Every suction cup of a vacuum gripper hangs on a small fitting in the floor of the vacuum chamber. A cup that meets no carton must not spoil the vacuum for the others.

- Floor: 3 mm aluminium with a 13 H7 hole. Above it, in the chamber, 7 mm of height is free.
- The cup's soft neck is 7 mm long with a 9.2 mm bore. It is pushed on by hand and must hold against 29 N.
- The neck's top must stay at least 3 mm below the floor, clear of screw heads.
- A bought dust screen, 7.1 mm across and 1.5 mm thick, is pressed into the lower mouth.
- Leak of an open cup: at most 5 l/min of free air at -35 kPa.
- The load may never pull the fitting out of the floor.
- 45 per gripper, so 45,000 a year.

Since the load pulls downward, the nipple goes in from the chamber's side and hangs on a flange 14.6 mm across and 1 mm thick. Its 13.06 mm seat is pressed into the floor, with retaining compound to seal it.

Below, a shoulder sets the cup 3.5 mm under the floor. The 9.5 mm stub stretches the neck slightly, and an 11 mm barb with a tapered tip holds it.

The leak is limited by a 0.8 mm hole: 0.50 mm² x 190 m/s x 0.8 gives about 4.6 l/min at -35 kPa. The 190 m/s is reckoned as free air and allows for its expansion; the 0.8 is for a hole about two diameters long. The hole is only some 1.8 mm long, because a 6.4 mm bore comes up from below. The mouth widens to 7 mm for the screen.

All this is round, so I turn it from aluminium bar. The restrictor is drilled from the flange, where a short drill suffices.

The model, in build123d:

```python
"""Nipple. Pressed through the floor from the chamber's side, z = 0, so that the load pulls its flange down; then the cup's shoulder, stub and barb."""

from math import radians, tan
from build123d import *

DRILL_POINT = 140
NECK_L = 7
NIPPLE_SEAT, NIPPLE_PRESS, NIPPLE_FLANGE_D, NIPPLE_FLANGE_T, NIPPLE_SHOULDER_D, NIPPLE_SHOULDER_L = 13, 0.06, 14.6, 1, 12.7, 3.5
NIPPLE_D, NIPPLE_BORE, NIPPLE_BORE_L, RESTRICTOR_D = 9.5, 6.4, 13.5, 0.8
BARB_D, BARB_TIP_D, BARB_L, BARB_LAND = 11, 8.8, 1.8, 0.3
SCREEN_SEAT = 7
SCREEN_T = 1.5
FLOOR_T = 3
DOWN = (0, 0, -1)


def half_section(points):
    """The outline (radius, height) of a piece that is round about z."""
    with BuildSketch(Plane.XZ) as sketch:
        with BuildLine():
            Polyline(*points, close=True)
        make_face()
    return sketch.sketch


def facing(way, *points):
    """Places on a face that looks that way."""
    return Locations(*[Plane(point, z_dir=way).location for point in points])


def drilled(d, depth, point=DRILL_POINT, sink=0):
    """The room that a drill leaves below z = 0, with its mouth chamfered by sink."""
    mouth = [(d / 2 + sink, 0), (d / 2, -sink)] if sink else [(d / 2, 0)]
    with BuildPart() as hole:
        revolve(half_section([(0, 0), *mouth, (d / 2, -depth), (0, -depth - d / 2 / tan(radians(point / 2)))]), Axis.Z)
    return hole.part


seat, shoulder = (NIPPLE_SEAT + NIPPLE_PRESS) / 2, -FLOOR_T - NIPPLE_SHOULDER_L
neck = shoulder - NECK_L
with BuildPart() as nipple:
    revolve(half_section([(0, NIPPLE_FLANGE_T), (NIPPLE_FLANGE_D / 2, NIPPLE_FLANGE_T), (NIPPLE_FLANGE_D / 2, 0), (seat, 0), (seat, -FLOOR_T),
                          (NIPPLE_SHOULDER_D / 2, -FLOOR_T - 1), (NIPPLE_SHOULDER_D / 2, shoulder), (NIPPLE_D / 2, shoulder), (NIPPLE_D / 2, neck),
                          (BARB_D / 2, neck), (BARB_D / 2, neck - BARB_LAND), (BARB_TIP_D / 2, neck - BARB_L), (0, neck - BARB_L)]), Axis.Z)
    with facing(DOWN, (0, 0, neck - BARB_L)):
        add(drilled(SCREEN_SEAT, SCREEN_T, 180), mode=Mode.SUBTRACT)
        add(drilled(NIPPLE_BORE, NIPPLE_BORE_L), mode=Mode.SUBTRACT)
        Hole(RESTRICTOR_D / 2)

result = nipple.part
```
